Mounting plate for a small servo in a robot's wrist. The same plate serves two places, 800 a year in all.

- Datum: the motor's axis; +x points away from the driven pulley.
- Motor: 0.75 kg, pilot Ø30, four M4 threads on Ø46 at 45°.
- Casting: two M4 threads at (-13, ±33) in a flat floor.
- Room in the first place: a pocket 52 x 82 mm, centred on the axis. In the second: a round floor Ø85, centred at x = -15.
- The motor must move 2 mm either way along x, to fit and tension its belt.
- Load: belt pull of about 110 N at peak torque.
- Closed, dry room.

The round floor shapes this plate. A plain rectangle of 43 x 78 mm would fit the pocket, but its far corners would lie 53 mm from the centre of the round floor, whose radius is 42.5. I cut both corners back on a slant, from (-3, ±39) to (21, ±20), and the plate then fits both places with its 2 mm of travel.

The slots are here, because the casting has plain threads: 4.5 mm wide, 4 mm between end centres, along x. Two screws at x = -13 clamp the plate flat on the floor, and friction holds the belt's pull.

The motor sits in a Ø30.4 hole with four 4.5 mm holes round it. S235 steel, 3 mm thick, stands the screws' clamping on the slots better than aluminium and takes little depth. Laser cutting makes every feature in one go. Zinc plating keeps rust off.

The part in FreeCAD (millimetres):

```python
"""Wrist motor plate."""

import math
import FreeCAD as App
import Part
from FreeCAD import Vector

PLATE_TRAVEL = 2
WRIST_PLATE_T = 3
CLEARANCE = {3: 3.4, 4: 4.5, 5: 5.5, 6: 6.6, 8: 9, 10: 11, 12: 13.5, 16: 18}

SERVO_40 = {"pilot": 30, "pcd": 46, "screw": 4}


def polar(r, angle):
    return r * math.cos(math.radians(angle)), r * math.sin(math.radians(angle))


def ring(bolts):
    """The spots of a bolt circle, which begins half a pitch from the plane's x."""
    count, pcd = bolts[:2]
    return [polar(pcd / 2, 180 / count + k * 360 / count) for k in range(count)]


def outline(corners):
    """A polygon of corners (x, y, radius)."""
    points, bends = [Vector(x, y, 0) for x, y, _ in corners], []
    for k, (corner, point) in enumerate(zip(corners, points)):
        radius = corner[2]
        before = (point - points[k - 1]).normalize()
        after = (points[(k + 1) % len(points)] - point).normalize()
        half = before.getAngle(after) / 2
        reach = radius * math.tan(half)
        middle = point + (after - before).normalize() * (radius / math.cos(half) - radius)
        bends.append((point - before * reach, middle, point + after * reach))
    edges = []
    for (enter, middle, leave), (following, _, _) in zip(bends, bends[1:] + bends[:1]):
        edges.append(Part.Arc(enter, middle, leave).toShape())
        edges.append(Part.LineSegment(leave, following).toShape())
    return Part.Face(Part.Wire(edges))


def slot(x, y, length, width):
    """A slot along x, with its length between the centres of its ends."""
    a, r = length / 2, width / 2
    edges = [
        Part.LineSegment(Vector(x - a, y - r, 0), Vector(x + a, y - r, 0)).toShape(),
        Part.Arc(Vector(x + a, y - r, 0), Vector(x + a + r, y, 0), Vector(x + a, y + r, 0)).toShape(),
        Part.LineSegment(Vector(x + a, y + r, 0), Vector(x - a, y + r, 0)).toShape(),
        Part.Arc(Vector(x - a, y + r, 0), Vector(x - a - r, y, 0), Vector(x - a, y - r, 0)).toShape(),
    ]
    return Part.Face(Part.Wire(edges))


def motor_bolts(servo):
    return 4, servo["pcd"], servo["screw"]


WRIST_PLATE_SPOTS = [(-13, 33), (-13, -33)]

plate = outline([(-22, -39, 4), (-3, -39, 4), (21, -20, 5), (21, 20, 5), (-3, 39, 4), (-22, 39, 4)])
plate = plate.extrude(Vector(0, 0, WRIST_PLATE_T))

holes = [Part.makeCylinder(SERVO_40["pilot"] / 2 + 0.2, WRIST_PLATE_T)]
for x, y in ring(motor_bolts(SERVO_40)):
    holes.append(Part.makeCylinder(CLEARANCE[4] / 2, WRIST_PLATE_T, Vector(x, y, 0)))
for x, y in WRIST_PLATE_SPOTS:
    holes.append(slot(x, y, 2 * PLATE_TRAVEL, CLEARANCE[4]).extrude(Vector(0, 0, WRIST_PLATE_T)))

result = plate.cut(holes)
Part.show(result)
```
